The body of a plug-in fan unit, 100,000 a year, slides into a switch bay 47.3 mm wide and 41.6 high, earths the unit through foam gaskets wrapped in conductive fabric, 1.3 mm high, stuck round its front, and admits air at its face. With x right of centre, y behind the face and z above the underside, it holds a 40 × 40 × 28 fan (axis x −2, z 20.8; front y 11; two M2.5 screws in the upper holes, 32 apart), a board's M3 screw at (6.5, 65.5, 6.8), 5.4 high handle legs at z 5.8 and 35.8, screwed at y 5.6, a 2 mm lens at (−18, 0, 4.8) and snap barbs at right (y 35, z 34) and left (y 41, z 5). Inside its right side a latch leaf is riveted at y 34.8, z 13.4 and 20.4; its teeth emerge at y 5.6 to 12.9, z 14 and 27.6, its tongue leaves through the face, and 50 N runs from handle to latch.

The fan leaves 1.6 mm of the bay's height, so the floor must be thin, stiff and conductive: 0.8 mm galvanised steel, stamped in a progressive die.

- The grille folds from the left wall. Its flanges end in ears behind the right wall, and the handle's screws tie wall and ears together, so nothing is welded.
- The hexagons are 4.1 mm across flats with 0.8 mm webs, about 70% open.
- Four tabs stop the fan 11 mm back. The upper two end in eyes with tapped collars, as 0.8 mm alone holds too little thread.
- The floor's rear end folds up and forward into a deck for the board screw. Its tabs lie in waisted slots of the walls.
- Behind the fan the walls sweep down to 10 mm, which frees the outlet.
- Six domes, 0.3 mm high, centre the tray in the bay. The handle's screw heads sink into 0.8 mm pockets.

The model, in CadQuery:

```python
"""Tray."""

import math
import cadquery as cq

FAN = 40
FAN_DEPTH = 28
FAN_PITCH = 32
WIDTH, HEIGHT, LENGTH, T = 46, 41.3, 73, 0.8
BEND_R = T
BEND = BEND_R + T
SIDE, INNER, MID = WIDTH / 2, WIDTH / 2 - T, T + FAN / 2  # MID is the height of the fan's axis
GRILLE_H = 40.2  # its flanges lie below the walls' edges, which leaves each gasket 0.7 of room in the bay
LOW, HIGH = MID - GRILLE_H / 2, MID + GRILLE_H / 2
CORNER = BEND + 0.4  # two bends end this far from the corner where they meet
WALL_FRONT, WALL_REAR, RAIL, SWEEP, CHAMFER = 0.5, 42, 10, 27, 2
FAN_X, FAN_FRONT = -2, 11
FAN_REAR, FAN_XS, FAN_ZS = FAN_FRONT + FAN_DEPTH, (FAN_X - FAN_PITCH / 2, FAN_X + FAN_PITCH / 2), (MID - FAN_PITCH / 2, MID + FAN_PITCH / 2)
FLOOR_FRONT, FLOOR_REAR = FAN_FRONT + 0.3, LENGTH - CORNER
RELIEF, TOE = 1, 0.2  # slits at the front ends of the floor's and the ears' bends; ahead of them the walls clear the bay's floor
PLAY = 0.25
FLANGE, FLANGE_SIDE = 9.2, 21.8
STOP_XS, STOP_W, STOP_H, STOP_NOTCH = (-16.3, 14.3), 4, 2.5, 1.2  # tabs in front of the fan
EYE_R, FAN_THREAD, EYE_COLLAR = 2.6, 2.5, 0.9  # the upper tabs end in eyes with tapped collars
DECK_FRONT, DECK_TOP = 53.5, 6.8
DECK_SIDE, DECK_THREAD, DECK_COLLAR = 18.5, 3, 1  # the punches that fold the walls pass beside the deck; its collar is tapped
DECK_TABS, DECK_TAB_W, WAIST = (57.8, 67.8), 6, 1.6  # a punched waist in each slot holds its tab, in place of a stake
HEX_PITCH, HEX_WEB, HEX_ROWS, HEX_COLUMNS, HEX_FIRST = 4.9, 0.8, 9, 8, -18.1
FIELD_LEFT, FIELD_RIGHT, FIELD_H = -20.4, 15.1, 35
FIXING_Y, FIXING_ZS = 5.6, (MID - 15, MID + 15)
POCKET_D, POCKET_H, FIXING_HOLE = 6, 0.8, 2.8
LIP_FACE, LIP_H = INNER - 0.02, 3.2  # two lips of the grille lie on the right wall and close the shield
EAR_FACE, EAR_FRONT, EAR_H = LIP_FACE - POCKET_H, CORNER + RELIEF, 7.7  # the flanges' ears lie on the pockets and end clear of the lips
DIMPLES, DIMPLE = [(13.7, z) for z in FIXING_ZS] + [(50.8, 4.5)], (4.4, 0.3)  # low domes that ride into the bay and centre the tray
TOOTH_WINDOW = (5, 13.6, 4.8, 7.8)  # front, rear, and its edges from the middle height
RIGHT_SLOT, LEFT_SLOT = (33.8, 36, 31, 36.6), (FAN_REAR, 42.7, 3.2, 11.5)  # front, rear, bottom, top
WEB_FACE = 16.2
TENON_W = 5.4
TENON_FACE = EAR_FACE - T
TONGUE = 5.5
BARB = 0.35
RIVET_Y, RIVET_ZS, RIVET_D, RIVET_HEAD = 34.8, (-7.4, -0.4), 2, 3.1  # flush with the wall's outside, where a label is stuck over them
RIVET_HOLE = RIVET_D + 0.1
BOARD_X = 6.5
BOARD_Y = 65.5
PIPE_X = FAN_XS[0]
PIPE_Z = FAN_ZS[0]
LENS_HOLE = 2.2


def rounded(corners):
    """A face through corners (u, v) or (u, v, radius)."""
    face = cq.Sketch().polygon([c[:2] for c in corners + corners[:1]])
    for u, v, *radius in corners:
        if radius:
            face = face.reset().vertices(cq.selectors.NearestToPointSelector((u, v, 0))).fillet(radius[0])
    return face.reset()


def span(u0, u1, v0, v1):
    """The corners of a rectangle."""
    return [(u0, v0), (u1, v0), (u1, v1), (u0, v1)]


def folded(points):
    """The section of a sheet with square bends whose middle runs through the points."""
    points = [cq.Vector(*p) for p in points]
    normals = [cq.Vector(a.y - b.y, b.x - a.x).normalized() * (T / 2) for a, b in zip(points, points[1:])]
    left, right = [], []
    for p, n, following in zip(points[1:-1], normals, normals[1:]):
        radii = (BEND_R, BEND) if n.cross(following).z > 0 else (BEND, BEND_R)
        for side, corner, radius in zip((left, right), (p + n + following, p - n - following), radii):
            side.append((corner.x, corner.y, radius))
    start, end = [[(q.x, q.y) for q in (p + n, p - n)] for p, n in ((points[0], normals[0]), (points[-1], normals[-1]))]
    return rounded([start[0], *left, end[0], end[1], *right[::-1], start[1]])


def at_x(x):
    return cq.Workplane("YZ", origin=(x, 0, 0))


def at_y(y):
    """Sketched in x and z; it faces the grille."""
    return cq.Workplane("XZ", origin=(0, y, 0))


def at_z(z):
    return cq.Workplane("XY", origin=(0, 0, z))


def wall_corners(front, ends):
    """A wall's outline in y and z, from the floor's rear end over the top to the floor's front end."""
    return [(FLOOR_REAR, BEND), (LENGTH, BEND + 1.6, 0.5), (LENGTH, RAIL, 1.5), (WALL_REAR, RAIL, SWEEP), (WALL_REAR, HEIGHT, 2),
            (front + CHAMFER, HEIGHT, 0.5), *ends, (front + CHAMFER, TOE, 0.5), (FLOOR_FRONT - RELIEF, TOE, 0.4),
            (FLOOR_FRONT - RELIEF, CORNER + 0.1, 0.45), (FLOOR_FRONT, CORNER + 0.1, 0.45)]


RIGHT_WALL = wall_corners(WALL_FRONT, [(WALL_FRONT, HEIGHT - CHAMFER, 0.5), (WALL_FRONT, CHAMFER, 0.5)])
LEFT_WALL = wall_corners(BEND, [(BEND, HIGH - CORNER), (BEND, LOW + CORNER)])
HALF_SLOT = [(WAIST / 2 - 0.2, -T / 2 - 0.03), (WAIST / 2, -T), (DECK_TAB_W / 2 + PLAY, -T, 0.4), (DECK_TAB_W / 2 + PLAY, T + 0.1, 0.4), (WAIST / 2, T + 0.1), (WAIST / 2 - 0.2, T / 2 + 0.2)]
DECK_SLOTS = [[(y + s * u, DECK_TOP - T / 2 + v, *r) for s in (1, -1) for u, v, *r in HALF_SLOT[::s]] for y in DECK_TABS]
RIGHT_WINDOWS = [span(*RIGHT_SLOT), *DECK_SLOTS, *[span(*TOOTH_WINDOW[:2], MID + s * TOOTH_WINDOW[2], MID + s * TOOTH_WINDOW[3]) for s in (-1, 1)]]
LEFT_WINDOWS = [span(*LEFT_SLOT), *DECK_SLOTS]


def deck_edge():
    """The deck's right edge in x and y, from its front to the rear end of the last tab."""
    corners = []
    for y in DECK_TABS:
        front, rear = y - DECK_TAB_W / 2, y + DECK_TAB_W / 2
        corners += [(DECK_SIDE, front, 0.5), (SIDE, front), (SIDE, rear), (DECK_SIDE, rear, 0.5)]
    return [(DECK_SIDE, DECK_FRONT), *corners[:-1], (SIDE - CORNER, rear)]


def grille_edge(lip):
    """The grille's right edge in x and z from the bottom: notches for a tenon, the leaf and a tenon, and between them lips that reach to x = lip."""
    leaf, low, high = TONGUE + BARB + PLAY, *[FIXING_ZS[1] - MID + s * (TENON_W / 2 + PLAY) for s in (-1, 1)]
    half = [(FAN_X + FAN / 2, leaf), (lip, leaf), (lip, low), (WEB_FACE - PLAY, low), (WEB_FACE - PLAY, high), (FLANGE_SIDE, high)]
    return [(x, MID - h) for x, h in half[::-1]] + [(x, MID + h) for x, h in half]


def stop_corners(x, eye=None):
    """A stop for the fan, in x and the height from its flange, from its bend on; eye is the x of its tapped hole."""
    left, right, shoulder, end = x - STOP_W / 2, x + STOP_W / 2, BEND + 0.1, HIGH - FAN_ZS[1] + EYE_R
    if eye is None:
        return [(left, BEND), (left, STOP_H), (right, STOP_H), (right, BEND)]
    return [(left, BEND), (left, shoulder), (eye - EYE_R, shoulder, 0.5), (eye - EYE_R, end, 2), (eye + EYE_R, end, 2), (right, shoulder), (right, BEND)]


LOWER_STOPS, UPPER_STOPS = [stop_corners(x) for x in STOP_XS], [stop_corners(x, eye) for x, eye in zip(STOP_XS, FAN_XS)]


def flange_corners(ear):
    """A flange of the grille in x and y, from its left end, with a notch for each stop; the ear's bend starts at x = ear."""
    notch, edge = [(STOP_W / 2 + STOP_NOTCH, FLANGE), (STOP_W / 2 + STOP_NOTCH, FLANGE - STOP_NOTCH)], []
    for x in STOP_XS:
        edge += [*[(x - u, y) for u, y in notch], *[(x + u, y) for u, y in notch[::-1]]]
    return [(CORNER - SIDE, CORNER), (-FLANGE_SIDE, CORNER + 1), (-FLANGE_SIDE, FLANGE, 0.5), *edge,
            (ear, FLANGE), (ear, EAR_FRONT), (EAR_FACE - CORNER, EAR_FRONT, 0.35), (EAR_FACE - CORNER, CORNER)]


def honeycomb():
    """The grille's holes; those at the border are cut short."""
    centres = [(MID + (row - HEX_ROWS // 2) * HEX_PITCH * math.sqrt(3) / 2, HEX_FIRST + HEX_PITCH * (column - row % 2 / 2))
               for row in range(HEX_ROWS) for column in range(HEX_COLUMNS) if row or column]  # the lens takes the first cell
    field = at_y(T).placeSketch(rounded(span(FIELD_LEFT, FIELD_RIGHT, MID - FIELD_H / 2, MID + FIELD_H / 2))).extrude(T)
    return cq.Workplane("ZX").pushPoints(centres).polygon(6, (HEX_PITCH - HEX_WEB) * 2 / math.sqrt(3)).extrude(T).intersect(field)


def emboss(d, h):
    """The outside of a round emboss that rises from z = 0, with walls at 45 degrees."""
    return cq.Workplane(obj=cq.Solid.makeCone(d / 2 + h, d / 2, h)).faces(">Z").edges().fillet(0.3).val()


def dome(d, h):
    """A cap of a sphere that rises from z = 0."""
    radius = (d ** 2 / 4 + h ** 2) / (2 * h)
    middle = (d / 4, h - radius + math.sqrt(radius ** 2 - d ** 2 / 16))
    return (cq.Workplane("XZ").moveTo(0, 0).lineTo(d / 2, 0).threePointArc(middle, (0, h)).close()
            .revolve(360, (0, 0, 0), (0, 1, 0)).val())


m, deck, lips = T / 2, deck_edge(), grille_edge(LIP_FACE - BEND)

# Floor and walls
tray = (at_y(FLOOR_REAR).placeSketch(folded([(m - SIDE, CORNER), (m - SIDE, m), (SIDE - m, m), (SIDE - m, CORNER)]))
        .extrude(FLOOR_REAR - FLOOR_FRONT))
for x, corners, windows in ((INNER, RIGHT_WALL, RIGHT_WINDOWS), (-SIDE, LEFT_WALL, LEFT_WINDOWS)):
    wall = at_x(x).placeSketch(rounded(corners + [(FLOOR_FRONT, BEND)])).extrude(T)
    tray = tray.union(wall.cut(at_x(x).placeSketch(*[rounded(w) for w in windows]).extrude(T)))

# The floor's rear end folds up and forward into a deck, whose tabs lie in the rails
tray = tray.union(
    at_x(CORNER - SIDE)
    .placeSketch(folded([(FLOOR_REAR, m), (LENGTH - m, m), (LENGTH - m, DECK_TOP - m), (FLOOR_REAR - 0.2, DECK_TOP - m)]))
    .extrude(2 * (SIDE - CORNER))
)
tray = tray.union(at_z(DECK_TOP).placeSketch(rounded(deck + [(-x, *rest) for x, *rest in deck[::-1]])).extrude(-T))

# The grille folds from the left wall, its flanges from the grille
tray = tray.union(
    at_z(LOW + CORNER)
    .placeSketch(folded([(m - SIDE, CORNER), (m - SIDE, m), (CORNER - SIDE, m)]))
    .extrude(GRILLE_H - 2 * CORNER)
)
tray = tray.union(
    at_x(CORNER - SIDE)
    .placeSketch(folded([(CORNER, LOW + m), (m, LOW + m), (m, HIGH - m), (CORNER, HIGH - m)]))
    .extrude(FLANGE_SIDE + SIDE - CORNER)
)
for z in (LOW, HIGH - T):
    tray = tray.union(at_z(z).placeSketch(rounded(flange_corners(EAR_FACE - BEND))).extrude(T))

# Each flange has two stops for the fan, and an ear that the handle's screw ties to the right wall
for face, way, stops in ((LOW, 1, LOWER_STOPS), (HIGH, -1, UPPER_STOPS)):
    z = face + way * m
    bend = folded([(FLANGE - STOP_NOTCH, z), (FAN_FRONT - m, z), (FAN_FRONT - m, face + way * (BEND + 0.1))])
    for x, stop in zip(STOP_XS, stops):
        tray = tray.union(at_x(x - STOP_W / 2).placeSketch(bend).extrude(STOP_W))
        tray = tray.union(at_y(FAN_FRONT).placeSketch(rounded([(u, face + way * h, *r) for u, h, *r in stop])).extrude(T))
    ear = folded([(EAR_FACE - CORNER, z), (EAR_FACE - m, z), (EAR_FACE - m, face + way * EAR_H)])
    tray = tray.union(at_y(FLANGE).placeSketch(ear).extrude(FLANGE - EAR_FRONT))

# Tapped collars for the fan's two screws and the board's
eyes = [(cq.Workplane("ZX", origin=(x, FAN_FRONT, FAN_ZS[1])), FAN_THREAD, EYE_COLLAR) for x in FAN_XS]
for face, d, h in [*eyes, (cq.Workplane("XY", origin=(BOARD_X, BOARD_Y, DECK_TOP)), DECK_THREAD, DECK_COLLAR)]:
    tray = tray.union(face.circle((d + T) / 2).extrude(-T - h))
    tray = tray.cut(face.circle(d / 2).extrude(-T - h))

# Dimples stand out of both walls; pockets for the handle's screws stand in
dimple, pocket = dome(*DIMPLE), emboss(POCKET_D, POCKET_H)
forms = [(dimple, s * SIDE, y, z, s) for s in (-1, 1) for y, z in DIMPLES]
forms += [(pocket, INNER, FIXING_Y, z, -1) for z in FIXING_ZS]
for form, x, y, z, way in forms:
    tray = tray.union(form.moved(cq.Plane((x, y, z), (0, 1, 0), (way, 0, 0)).location))
for form, x, y, z, way in forms:
    tray = tray.cut(form.moved(cq.Plane((x - way * T, y, z), (0, 1, 0), (way, 0, 0)).location))
tray = tray.copyWorkplane(at_x(SIDE)).pushPoints([(FIXING_Y, z) for z in FIXING_ZS]).hole(FIXING_HOLE, SIDE - TENON_FACE)
tray = tray.copyWorkplane(at_x(SIDE)).pushPoints([(RIVET_Y, MID + z) for z in RIVET_ZS]).cskHole(RIVET_HOLE, RIVET_HEAD, 90, T)

# The honeycomb, and ways through the grille for the tenons, the leaf and the lens
tray = tray.cut(honeycomb())
tray = tray.cut(at_y(T).placeSketch(rounded(lips)).extrude(T))
tray = tray.cut(at_y(T).moveTo(PIPE_X, PIPE_Z).circle(LENS_HOLE / 2).extrude(T))
for (x, low), (_, high) in (lips[3:5], lips[7:9]):
    lip = folded([(x - 1, m), (LIP_FACE - m, m), (LIP_FACE - m, LIP_H)])
    tray = tray.union(at_z(low).placeSketch(lip).extrude(high - low))

result = tray
```
